This link joins the clevis of a clamp's piston rod to the crank that turns its arm, and in the locked position it carries 26.7 kN in compression; pulls while opening are small. Taking the 15 mm clevis pin as datum, the 12 mm crank pin is 37 mm away; both are hardened, the link swings about 81° on the clevis pin and 94° on the crank pin, in grease, and each sits in a fork with a 10 mm gap. The clevis fork's floor is 12 mm below its pin, a release button comes down to 12 mm above it, and the crank fork's floor is 20 mm from the other pin; 2,000 are needed a year.

Because the link is pushed, the metal between the eyes does the work and the rims outside them do little. A straight-sided bar with round ends is enough. The ends have a 10.5 mm radius, 1.5 mm less than the distance to the fork floor and the button, which leaves 3 mm round the larger eye.

At 9.8 mm thick it has 0.1 mm of play on each side in the forks. The body then carries 26,667/(21 × 9.8) = 130 MPa, and the 12 mm pin presses with 26,667/(12 × 9.5) = 234 MPa.

That pressure on a turning eye asks for a hard skin over a tough core: 16MnCr5, case hardened 0.6 mm deep to 60 HRC. The outline is cut from plate, both eyes are reamed in one set-up to hold the 37 mm, and grinding after hardening gives 0.03 mm of play on each pin.

CAD program (FreeCAD, mm):

```python
"""Link."""

import FreeCAD as App
import Part
from FreeCAD import Vector

LINK_L = 37
CLEVIS_PIN_D, CRANK_PIN_D, PIN_PLAY = 15, 12, 0.03
LINK_R = 10.5
LINK_T = 9.8


def cut_holes(body, holes):
    """Holes with a lead-in chamfer where the tool enters; sunk ones, like both eyes here, end flat, without a drill point."""
    for at, d, depth, lead in holes:
        r = d / 2
        steps = [(0, 0), (r + lead, 0), (r, lead), (r, depth), (0, depth), (0, 0)]
        profile = Part.makePolygon([at + Vector(u, 0, -v) for u, v in steps])
        body = body.cut(Part.Face(profile).revolve(at, Vector(0, 0, 1), 360))
    return body


LINK_EYES = [(Vector(x, 0, LINK_T / 2), d + PIN_PLAY, LINK_T, 0.3) for x, d in ((0, CLEVIS_PIN_D), (LINK_L, CRANK_PIN_D))]

z = -LINK_T / 2
slot = Part.Wire([
    Part.LineSegment(Vector(0, -LINK_R, z), Vector(LINK_L, -LINK_R, z)).toShape(),
    Part.Arc(Vector(LINK_L, -LINK_R, z), Vector(LINK_L + LINK_R, 0, z), Vector(LINK_L, LINK_R, z)).toShape(),
    Part.LineSegment(Vector(LINK_L, LINK_R, z), Vector(0, LINK_R, z)).toShape(),
    Part.Arc(Vector(0, LINK_R, z), Vector(-LINK_R, 0, z), Vector(0, -LINK_R, z)).toShape(),
])
link = Part.Face(slot).extrude(Vector(0, 0, LINK_T))
link = cut_holes(link, LINK_EYES)

result = link
Part.show(result)
```
